A welded steel knee carries a robot's beam on a riser, and this part keeps the knee's two side plates upright and parallel. Heights are from the riser's face. The side plates are 12 mm thick, 660 mm long at the foot, with inner faces 196 mm apart. The foot's top is at 24.5 mm and the beam's flat underside at 336 mm. One part stands near each end of the foot, 40 mm inside a row of M20 bolts that a spanner must reach.  An emergency stop pushes the beam sideways with about 5.9 kN. The knee is painted after welding, and 240 parts are needed a year.

Without a tie, the side plates bend like two leaves. With 2.95 kN on each over 311.5 mm, FL³/12EI gives about 0.37 mm of sway. A plate across the full opening carries the same push in shear: 2,950 N over 196 × 12 mm is 1.3 MPa, and the sway falls to about 0.01 mm.

The part is therefore a plain rectangle, 196 × 311.5 mm, which touches beam, foot and both sides. It is 12 mm thick, like the plates it is welded to, so both sides of a fillet heat alike. S235 welds readily, and a laser cuts the outline and the hole in one go.

The 14 mm hole, 30 mm below the top edge, vents the chamber that the two plates close between foot, sides and beam. Without it, the air heated in the closed space would blow out through the last weld.

The model, in CadQuery:

```python
"""Knee rib."""

import cadquery as cq

BEAM_Z = (336, 486)
KNEE_HALF = 110
KNEE_WALL = 12
KNEE_INNER = KNEE_HALF - KNEE_WALL
FOOT = 24.5

rib = (
    cq.Workplane("XY", origin=(0, 0, FOOT))
    .box(KNEE_WALL, 2 * KNEE_INNER, BEAM_Z[0] - FOOT, centered=(False, True, False))
    .faces(">X")
    .workplane(origin=(KNEE_WALL, 0, BEAM_Z[0] - 30))
    .hole(14)  # vent for welding
)

result = rib
```
